Close the 7 ml water tank of a toy's mist unit, and seat the piezo disc that makes the mist.

Zero is the tank's rim; z points away from the water, and the wick's axis is the centre. The tank is moulded ABS with a 1.4 mm wall. Its outline runs from x −9.5 to 13.7 and y −10.5 to 10.5, with the two corners at +x cut off. An 8 mm wick comes out through the middle and touches the disc.

The disc, 16 x 0.7 mm, lies between two rubber seals, each 19 mm across and 2 mm high when squeezed. A nozzle presses on them with about 8 N, through an 18.9 mm spigot that reaches down to z 6.2. Its flange lands at z 7 and brings two 2 x 6 mm tapping screws at y ±12.6, through ears 1.5 mm thick. The disc's leads leave toward −x over a key 3 mm wide. The joint with the tank must stay watertight for life. 60,000 a year.

A joint that stays tight for life is best welded, so the lid is ABS like the tank. A ridge 0.3 mm high runs under its rim, over the middle of the tank's wall, and melts in the ultrasonic weld. Inside it, a 1.8 mm deep collar guides the lid into the tank with 0.1 mm of play.

The plate is 1.5 mm thick, with an 8.6 mm hole for the wick. On it stands a round wall, 19.2 mm inside and 22.2 mm outside, which centres the seals and the disc. It ends at z 7, where the nozzle lands, so the seals are always squeezed to the same height however hard the screws are driven.

Two posts of 4.4 mm have 1.6 mm pilots that stop 0.95 mm above the water side. A notch of 3.2 mm in the wall lets the leads out and takes the seals' keys.

The part in CadQuery (millimetres):

```python
"""Tank lid. Welded on the tank by the ridge under its rim; it guides the wick and seats the piezo disc's two seals."""

import math
import cadquery as cq


def slope(degrees):
    return math.tan(math.radians(degrees))


DRAFT = 1.2
PLAY = 0.1  # between mouldings that locate each other
SMALL_PILOT = 1.6
SMALL_BOSS = 4.4
TANK_WALL = 1.4
WELD_RIDGE = 0.3
TANK = ((-9.5, -10.5, 3), (6.5, -10.5, 2), (13.7, -5, 1.5), (13.7, 5, 1.5), (6.5, 10.5, 2), (-9.5, 10.5, 3))
WICK_D = 8
LID_THICK = 1.5
SEAL_D = 19.2
RETAINER_SEAT = 7
RETAINER_SCREW_Y = 12.6
LEAD_NOTCH = 3.2


def rim(w, z=0.0):
    """The tank's outline at height z, moved inward by w. The third number of a corner rounds it by that much along each side."""
    marks = []
    for k, (x, y, c) in enumerate(TANK):
        here = cq.Vector(x, y, 0)
        a = (here - cq.Vector(*TANK[k - 1][:2], 0)).normalized()
        b = (cq.Vector(*TANK[(k + 1) % len(TANK)][:2], 0) - here).normalized()
        corner = here + (b - a) * (w / a.cross(b).z)
        c = max(c - w * math.tan(a.getAngle(b) / 2), 0.3)
        marks.append((corner - a * c, corner + b * c))
    outline = cq.Workplane("XY", origin=(0, 0, z)).moveTo(marks[-1][1].x, marks[-1][1].y)
    for start, end in marks:
        outline = outline.lineTo(start.x, start.y).tangentArcPoint((end.x, end.y), relative=False)
    return outline.close()


def post(x, y, d, z0, z1, draft=DRAFT / 2):
    """A round post or core pin, d across at z0, that narrows toward z1 (widens, with draft below 0)."""
    height = abs(z1 - z0)
    return cq.Solid.makeCone(
        d / 2, d / 2 - height * slope(draft), height, cq.Vector(x, y, z0), cq.Vector(0, 0, math.copysign(1, z1 - z0))
    )


outer, inner = (
    cq.Solid.makeLoft([rim(TANK_WALL / 2 + side * half, z).val() for z, half in ((-WELD_RIDGE, 0.1), (0, 0.35))], True)
    for side in (-1, 1)
)
ridge = cq.Workplane(obj=outer).cut(cq.Workplane(obj=inner))
skirt = rim(TANK_WALL + PLAY, -1.8).extrude(1.8).cut(rim(TANK_WALL + 1.3, -2).extrude(2))

lid = rim(0).extrude(LID_THICK).union(post(0, 0, SEAL_D + 3, 0, RETAINER_SEAT))
for side in (1, -1):
    lid = lid.union(post(0, side * RETAINER_SCREW_Y, SMALL_BOSS, 0, RETAINER_SEAT))
lid = lid.union(ridge).union(skirt)

top = RETAINER_SEAT + 1
lid = lid.cut(post(0, 0, SEAL_D, LID_THICK, top, -DRAFT / 2))
for side in (1, -1):
    lid = lid.cut(post(0, side * RETAINER_SCREW_Y, SMALL_PILOT, RETAINER_SEAT, 0.95))

widening = 2 * (top - LID_THICK) * slope(DRAFT / 2)
notch = (
    cq.Workplane("XY", origin=(-10.5, 0, LID_THICK))
    .rect(5, LEAD_NOTCH)
    .workplane(offset=top - LID_THICK)
    .rect(5 + widening, LEAD_NOTCH + widening)
    .loft(ruled=True)
)
lid = lid.cut(notch)
lid = lid.cut(cq.Workplane("XY", origin=(0, 0, -1)).circle(WICK_D / 2 + 0.3).extrude(LID_THICK + 2))

result = lid
```
